When someone stamps on the lowering pedal of a lift table, this part must limit the force that reaches the valve. It is fixed to the pedal's inner end and turns with the pedal and its 20 mm shaft. Another shaft's fixed boss, 34 mm in diameter, lies 51 mm ahead at the same height and reaches 26 mm out from the rail. The valve's stem meets its own stop after about 2.9 degrees of pedal turn. The part must stay clear of the boss for 4.7 degrees more, which allow for play in the linkage and the pump's shift under load, and at 7.6 degrees it must stop the pedal against that boss from below. Along the shaft there is room from 14 mm to 27.7 mm out from the rail. The foot's torque reaches 120 Nm. Yearly number: 1,500.

The simplest stop is a finger that swings up against the boss. The boss's push on its flank passes 39 mm from the shaft's axis, so 120 Nm becomes a force of about 3.1 kN. The finger is 46 mm long between the centres of its rounded ends, and its straight flank runs about 6 mm past the contact. As drawn, it does not surely limit the force on the valve: until play and flex let the pedal turn the full 7.6 degrees, the valve's stem takes the foot's force. Between the pedal and the valve's lever lie about 255 mm of shaft, which 120 Nm twists by only 1.4 of the 4.7 degrees, so with little play the finger never touches. The valve then gets the whole 120 Nm, which on its 50 mm lever is 2.4 kN, or about 120 MPa in the stem's M6 thread; its alloy steel bears that. To meet the need, the link to the valve must have a preloaded spring. It must hold up to about 600 N, since the valve's own spring takes about 470 N to open fully, and then give a little over 4 mm by 1.2 kN, so that the finger takes the rest.

A plate 12.7 mm thick nearly fills the room along the shaft, leaves 1 mm to the rail side and bears on about 11 mm of the boss. Round the shaft the radius is 16 mm, which leaves 5.8 mm of steel beside the hole. The stress there is about 75 MPa, low for S355. The tip narrows to a 7 mm radius.

The hole is 20.4 mm, so the finger slips over the round shaft, and the pedal's joint carries it. It is laser cut in one piece and welded to the pedal.

CAD program (FreeCAD, mm):

```python
"""Release stop. The origin is on the shaft's axis at the middle of the plate's thickness, 21.4 mm out from the rail; x runs along the finger and z along the shaft."""

from math import asin, cos, degrees, radians, sin
import FreeCAD as App
import Part
from FreeCAD import Vector

SLAB = 12.7


def polar(centre, length, angle):
    return Vector(centre[0] + length * cos(radians(angle)), centre[1] + length * sin(radians(angle)), 0)


RELEASE_SHAFT_D = 20
STOP_FINGER, STOP_HUB_R, STOP_TIP_R = 46, 16, 7  # on the release pedal; under a heavy foot it rises against the pump shaft's boss

thickness = SLAB
length = STOP_FINGER
hub = STOP_HUB_R
tip = STOP_TIP_R
hole_d = RELEASE_SHAFT_D + 0.1 + 0.3

flank = degrees(asin((hub - tip) / length))
corners = [polar(*arc, s * (90 - flank)) for *arc, s in (((0, 0), hub, -1), ((length, 0), tip, -1), ((length, 0), tip, 1), ((0, 0), hub, 1))]

outline = Part.Wire([
    Part.LineSegment(corners[0], corners[1]).toShape(),
    Part.Arc(corners[1], Vector(length + tip, 0, 0), corners[2]).toShape(),
    Part.LineSegment(corners[2], corners[3]).toShape(),
    Part.Arc(corners[3], Vector(-hub, 0, 0), corners[0]).toShape(),
])
plate = Part.Face(outline).extrude(Vector(0, 0, thickness))
hole = Part.makeCylinder(hole_d / 2, thickness)

result = plate.cut(hole).translated(Vector(0, 0, -thickness / 2))
Part.show(result)
```
